A toy crane's trolley rides on top of two rails and must not lift off when the child pulls the crank upwards. Four M4 screws under the rails, standing out from the inner faces of the trolley's cradle, can each carry a keeper. With the screw's axis and the cradle's face as datum, the rail's underside is 4.5 mm above the axis and covers 2.7 to 3.7 mm from the face, and at its splice 1.7 to 3.7 mm. Each screw leaves 4 mm for the keeper before its nut. The screws sit in 4.3 mm holes. These heights are without play: under its own weight the trolley settles 0.25 mm lower, 0.15 mm in its axle holes and 0.1 mm in the wheels' bores. In normal running the keeper may not rub. Picking the crane up by its trolley hangs up to 2 N on the four together. 80,000 a year.

The keeper has to come close to the rail whichever way it is turned on its screw, so it is round. At 8.8 mm across it leaves about 0.15 mm under the rail. The 4.1 mm bore lets it rise only 0.05 mm on its screw, but the screw can sit 0.15 mm high in its hole, and together they would use up that gap. The trolley's settling adds 0.25 mm, so about 0.2 mm is left in running and the keeper doesn't rub.

Its 4 mm length fills the room before the nut and spans the whole rail, which ends 3.7 mm from the cradle's face.

Acetal slides on steel if the trolley is tilted while it rolls, and half a newton on each piece is no load for it. It is injection moulded with 1° of draft. The wider end bears on the cradle. All edges have 0.3 mm chamfers.

CAD program (build123d, mm):

```python
"""Spacer. The wider end, on z = 0, bears on the cradle."""

from math import radians, tan
from build123d import *

SPACER_D, SPACER_BORE, SPACER_LENGTH = 8.8, 4.1, 4  # on the cradle's screws, just under the rails
DRAFT = 1
LEAD_IN = 0.3

with BuildPart() as spacer:
    with BuildSketch(Plane.XZ) as section:
        Polygon((SPACER_BORE / 2, 0), (SPACER_D / 2, 0), (SPACER_D / 2 - SPACER_LENGTH * tan(radians(DRAFT)), SPACER_LENGTH), (SPACER_BORE / 2, SPACER_LENGTH), align=None)
        chamfer(section.vertices(), LEAD_IN)
    revolve(axis=Axis.Z)

result = spacer.part
```
